A motor sticks out of the back of a machine's beam and gets warm. It needs a cover that keeps fingers and dirt off it.
- Datum: the beam's end, its rear face (98 high) and its mid-height.
- Motor: 56.4 square, axis 44.6 from the end, reaching 63 out of the rear face.
- Its plugs are on the side away from the end, 31 to 43 out of the face. Cables of 6 and 5 mm leave there, bend and enter the beam.
- The beam's opening is 62 high and reaches 125 from the end; it must be closed too.
- M4 threads: 36 and 111 from the end, 42 above and below mid-height.
- Nothing may pass the beam's end or stand out more than 75.
- One per machine, 300 a year. Visible from behind.

This is a light box with no load, so 1.2 mm steel, laser cut, bent, tumbled and powder coated in the machine's colour.

A hat section does most of it: a back, two sides and two flanges that lie on the beam and take the four M4 screws. Two flaps bent from the back close the ends. All of it comes from one blank without welding.

The box is 66 high, which leaves 3.6 mm above and below the motor and covers the 62 mm opening. It is 68 deep, so its back stays 3.8 mm off the motor. The length of 130 runs from the beam's end past the opening. It leaves about 50 mm beside the plugs for the cables to bend.

Seven slots of 40 × 4 mm in the back, at 11 mm pitch, let the motor's heat out.

The part in build123d (millimetres):

```python
"""X motor cover. The beam's end is at y = 316.1, its mid-height at x = 0 and its rear face at z = 0; the cover stands out toward -z."""

import math
from functools import cache
from build123d import *

UP = (0, 0, 1)
RIGHT = (1, 0, 0)
BACK = (0, 1, 0)


def grid(xs, ys):
    return [(x, y) for x in xs for y in ys]


def pair(half, middle=0):
    return middle - half, middle + half


def row(count, pitch):
    return [(k - (count - 1) / 2) * pitch for k in range(count)]


THIN = 1.21
SKIN = 1.9
CLEAR = {3: 3.4, 4: 4.5, 5: 5.5, 6: 6.6, 8: 9}
HALF = 350
INNER = HALF - SKIN
COLUMN_W = 32
MODULE_W = 98
BEAM_HALF = INNER - COLUMN_W
MOTOR_COVER, MOTOR_COVER_SCREWS = (66, 130, 68), grid(pair(42), (205, 280))


def on_z(z, points):
    return [(x, y, z) for x, y in points]


def facing(points, out):
    return [Plane(p, z_dir=out).location for p in points]


def drilled(points, out, d, depth):
    """Holes from the points on a face whose normal is out."""
    with Locations(*facing(points, out)):
        Cylinder(d / 2, depth, align=(Align.CENTER, Align.CENTER, Align.MAX), mode=Mode.SUBTRACT)


def plane_across(axis, at):
    return {"x": Plane.YZ.offset(at), "y": Plane.XZ.offset(-at), "z": Plane.XY.offset(at)}[axis]


def along(axis, sketch, span, mode=Mode.ADD):
    extrude(sketch, span[1] - span[0], dir={"x": RIGHT, "y": BACK, "z": UP}[axis], mode=mode)


def prism(axis, corners, span, mode=Mode.ADD):
    """An outline across the axis, extruded over span; a corner's third number is its radius."""
    with BuildSketch(plane_across(axis, span[0])) as outline:
        Polygon(*[c[:2] for c in corners], align=None)
        for r in sorted({c[2] for c in corners if c[2:]}):
            fillet([v for v in outline.vertices() if any(c[2:] == (r,) and math.dist(c[:2], (v.X, v.Y)) < 1e-6 for c in corners)], r)
    along(axis, outline.sketch, span, mode)


def pads(axis, middles, size, radius, span, mode=Mode.ADD, turn=0):
    """Rounded rectangles, or slots where the radius is half the width."""
    with BuildSketch(plane_across(axis, span[0])) as outline:
        with Locations(*middles):
            if 2 * radius < min(size):
                RectangleRounded(*size, radius, rotation=turn)
            else:
                SlotOverall(max(size), min(size), rotation=turn + 90 * (size[1] > size[0]))
    along(axis, outline.sketch, span, mode)


def windows(axis, middles, size, radius, span, turn=0):
    pads(axis, middles, size, radius, span, Mode.SUBTRACT, turn)


def folded(axis, path, t, span, radius=None):
    """Sheet of thickness t to the left of a path, bent at each corner to an inside radius of t."""
    points = [Vector(p) for p in path]
    lefts = [Vector(UP).cross((b - a).normalized()) for a, b in zip(points, points[1:])]
    near, far = [], []
    for p, before, after in zip(points, lefts[:1] + lefts, lefts + lefts[-1:]):
        q, turn, r = p + (before + after) * (t / (1 + before.dot(after))), before.cross(after).Z, radius or t
        near.append((p.X, p.Y) + ((r + t * (turn > 0),) if turn else ()))
        far.append((q.X, q.Y) + ((r + t * (turn < 0),) if turn else ()))
    prism(axis, near + far[::-1], span)


@cache
def make_x_motor_cover():
    half, (length, deep), end = MOTOR_COVER[0] / 2, MOTOR_COVER[1:], BEAM_HALF
    with BuildPart() as cover:
        folded("y", [(-MODULE_W / 2, -THIN), (-half, -THIN), (-half, -deep), (half, -deep), (half, -THIN), (MODULE_W / 2, -THIN)], THIN, (end - length + 3, end - 3))
        folded("x", [(end - length, -0.5), (end - length, -deep), (end, -deep), (end, -0.5)], THIN, pair(half - 3))
        windows("z", grid((0,), [end - length / 2 + y for y in row(7, 11)]), (40, 4), 2, (-deep, THIN - deep))
        drilled(on_z(0, MOTOR_COVER_SCREWS), UP, CLEAR[4], THIN)
    return cover.part


result = make_x_motor_cover()
```
